- Rests against the observer's brow, keeps side light out and sets the eye's distance.
- It sits on a focus ring and turns with it. Datum: the ring's shoulder, 47.5 mm in diameter.
- From the shoulder a neck of 40.6 mm rises 5.2 mm, then a bead of 41.8 mm ends at 6.7 mm.
- A lens tube, 33.9 mm in diameter, stands up through the middle to 11.9 mm. The last glass is at 8.5 mm.
- The eye belongs 22.5 to 24 mm above the datum.
- The second eyepiece may be as near as 56 mm, centre to centre, and the nose goes between.
- Skin, sweat, sun, frost and dew; pulled off by hand for cleaning.
- 6,000 a year.

Soft contact and a grip that comes off by hand both point to rubber. EPDM stands sun and frost, and compression moulding suits a plain round shape with a small undercut.

The grip copies the ring's neck and bead but is 0.8 mm smaller, so it is stretched by about 2% and snaps over the bead. No adhesive is needed. Above the bead a 1.8 mm floor rests on the ring. Its 34.5 mm hole lets the lens tube through without rubbing.

From there a 1.8 mm wall, 40 mm across the outside, rises straight and ends 19 mm above the shoulder, with a rounded lip. That is 3.5 to 5 mm short of the eye's place, which leaves room for the lashes. The bridge of a nose is some 15 mm wide or more. At the closest eye spacing, a wall that flared from the grip to 49 mm would leave only 7 mm between the two cups, and the nose would hold the eyes back from their place. The straight wall leaves 16 mm, and 21 mm at 10 mm below the cups' middle, where the nose is wider. The grip stays as wide as the ring, 47.5 mm, but ends 14 mm or more in front of the eye, beyond the bridge of the nose. The wall clears the lens tube by 1.2 mm all round. The cup doesn't fold down, so spectacle wearers sit too far back and lose some field.

The model, in CadQuery:

```python
"""Eyecup."""

import cadquery as cq

BAND_D = 47.5
FOCUS_W = 11
FOCUS_L = 17.7
NECK_D = 40.6
BEAD_D = 41.8
BEAD_L = 1.5
CUP_L, CUP_D, CUP_WALL = 19, 40, 1.8
CUP_HOLE, CUP_STRETCH = 34.5, 0.8


def eyecup_inside():
    """From the grip, which is stretched over the focus ring, to the hole for the lens tube."""
    seat, neck, bead = FOCUS_L - FOCUS_W, NECK_D - CUP_STRETCH, BEAD_D - CUP_STRETCH
    return [(neck, 0), (neck, seat - BEAD_L), (bead, seat - BEAD_L), (bead, seat), (CUP_HOLE, seat)]


floor = FOCUS_L - FOCUS_W + CUP_WALL

# The wall rises straight from the floor, narrower than the band, so that the nose fits between two cups
cup = (
    cq.Workplane("XZ")
    .polyline(
        [(CUP_D / 2 - CUP_WALL, floor), (CUP_HOLE / 2, floor)]
        + [(d / 2, z) for d, z in eyecup_inside()[::-1]]
        + [(BAND_D / 2, 0), (BAND_D / 2, floor), (CUP_D / 2, floor)]
        + [(CUP_D / 2, CUP_L), (CUP_D / 2 - CUP_WALL, CUP_L)]
    )
    .close()
    .revolve(360, (0, 0, 0), (0, 1, 0))
    .faces(">Z")
    .edges()
    .fillet(0.7)
)

result = cup
```
